The heated head of a plate press needs one part that holds its wiring and trips the force sensor. Datum: lower edge of the head plate's rear face, at mid-width; x right, y rearward, z up, in mm.

- Head plate: 120 wide, 10 high, M3 threads at z 5, x −30.5, −19.5, 5 and 36.
- Terminal block: 34 × 20 × 12, on the two left threads.
- M4 studs: mains earth at (−53, 7), cable clip at (−53, 46). The clip's ear and loop reach x −38.
- Cable tie at (33, 24).
- Force sensor, on the crosshead above: slot 3.1 wide at x 47, open to the rear, from y −11 to −4; beam at y −6.5, z 44 at rest.
- Under load the beam sinks toward the head. Springs start at 395 N and add 56 N/mm; the sensor must trip at about 490 N.
- The head plate reaches about 70 °C (estimate).
- 1,000 a year.

The sensor must trip (490 − 395) / 56 = 1.7 mm after the springs start to give. The beam rests at z 44, so the flag's top edge belongs at z 42.3. An error of 0.1 mm there shifts the force by about 6 N.

One piece of 1.52 mm DC01 sheet does both jobs. It is laser cut, so the flag's edge and the screw holes come from the same cut. Zinc plating keeps it conductive for the earth stud, where paint would insulate.

The right arm carries the flag, a 12 mm high tab folded forward at x 47. It has 0.8 mm on each side in the sensor's slot and reaches 3 mm past the beam.

The left arm rises to z 53 and holds the cable clip above the terminals. Between the arms the sheet is 15 mm high, level with the top of the terminal block.

Four 3.4 mm holes match the head plate's threads, and the block's own screws pass through two of them. A pair of slots takes the cable tie.

The part in build123d (millimetres):

```python
"""Head bracket. It carries the head's terminals, earth stud, clip and tie; its bent end is the force sensor's flag."""

from build123d import *

T_PANEL = 1.52
T_SHIELD = 0.61
PLATEN = (126, 88, 14)
PLATEN_Z = 166
SQUEEZE = 1.7  # of the springs, from their preload of 395 N to the 490 N at which the force sensor trips
SPACER_H = 12
AIR_GAP = 15
SPRING_L = 28
PRESSURE = (120, 70, 10)
CROSSHEAD = (124, 56, 12)
SHIELD_Z = PLATEN_Z + PLATEN[2] + SPACER_H
PRESSURE_Z = SHIELD_Z + T_SHIELD + AIR_GAP
CROSSHEAD_Z = PRESSURE_Z + PRESSURE[2] + SPRING_L
FORCE_X = 47
BRACKET_SCREW_XS, BRACKET_Z, BRACKET_STUD, BRACKET_TIE, BRACKET_CLIP = (5, 36), PRESSURE[2] / 2, (-53, 7), (33, 24), (-42, 46)
TERMINALS_X = -25
TERMINAL_PITCH = 11
TERMINAL_SCREW_XS = [TERMINALS_X + i * TERMINAL_PITCH / 2 for i in (1, -1)]
CLIP_EAR = 11
CLEAR = {3: 3.4, 4: 4.5, 5: 5.5}
RIGHT = (1, 0, 0)
REAR = (0, 1, 0)
FORE = (0, -1, 0)
UP = (0, 0, 1)
UNDER = (Align.CENTER, Align.CENTER, Align.MAX)
CUT = Mode.SUBTRACT


def at(point, way=UP, x_dir=None):
    """A place whose z points along way."""
    return Location(Plane(point, x_dir=x_dir or (REAR if way[0] else RIGHT), z_dir=way))


def holes(points, way, d, depth, point=False):
    """Holes in a face that looks along way; with point they end in the drill's cone."""
    with Locations(*(at(p, way) for p in points)):
        Cylinder(d / 2, depth, align=UNDER, mode=CUT)
        if point:
            with Locations((0, 0, -depth)):
                Cone(0, d / 2, 0.3 * d, align=UNDER, mode=CUT)


def tie_slots(points, way, along, t):
    """Pairs of slots for cable ties, in a face that looks along way."""
    with Locations(*(at(p, way, along) for p in points)), GridLocations(0, 6, 1, 2):
        Box(5, 2, t, align=UNDER, mode=CUT)


def flange(corner, out, up, length, height, t, r=None):
    """A square bend and its leg; corner is the middle of the outer edge, as if it were sharp."""
    r = r or t
    with BuildSketch(Plane(corner, x_dir=out, z_dir=Vector(out).cross(Vector(up)))) as section:
        with BuildLine():
            Polyline((-t, r + t), (-t, height), (0, height), (0, r + t))
            CenterArc((-r - t, r + t), r + t, 0, -90)
            Line((-r - t, 0), (-r - t, t))
            CenterArc((-r - t, r + t), r, -90, 90)
        make_face()
    extrude(section.sketch, length / 2, both=True)


t, left, clip_top = T_PANEL, -PRESSURE[0] / 2, BRACKET_CLIP[1] + 7
right, flag_top = FORCE_X - 1.5 * t, CROSSHEAD_Z + CROSSHEAD[2] / 2 - SQUEEZE - PRESSURE_Z
face = lambda spots: [(x, t, z) for x, z in spots]
with BuildPart() as bracket:
    with BuildSketch(Plane.XZ):
        Polygon((left, 0), (right, 0), (right, flag_top), (24, flag_top), (24, 15), (-34, 15), (-34, clip_top), (left, clip_top), align=None)
        fillet(vertices().filter_by_position(Axis.X, left, right - 1), 3)
    extrude(amount=-t)
    flange((FORCE_X + t / 2, t, flag_top - 6), RIGHT, FORE, 12, 11, t)
    holes(face((x, BRACKET_Z) for x in (*BRACKET_SCREW_XS, *TERMINAL_SCREW_XS)), REAR, CLEAR[3], t)
    holes(face([BRACKET_STUD, (BRACKET_CLIP[0] - CLIP_EAR, BRACKET_CLIP[1])]), REAR, 4, t)
    tie_slots(face([BRACKET_TIE]), REAR, UP, t)

result = bracket.part
```
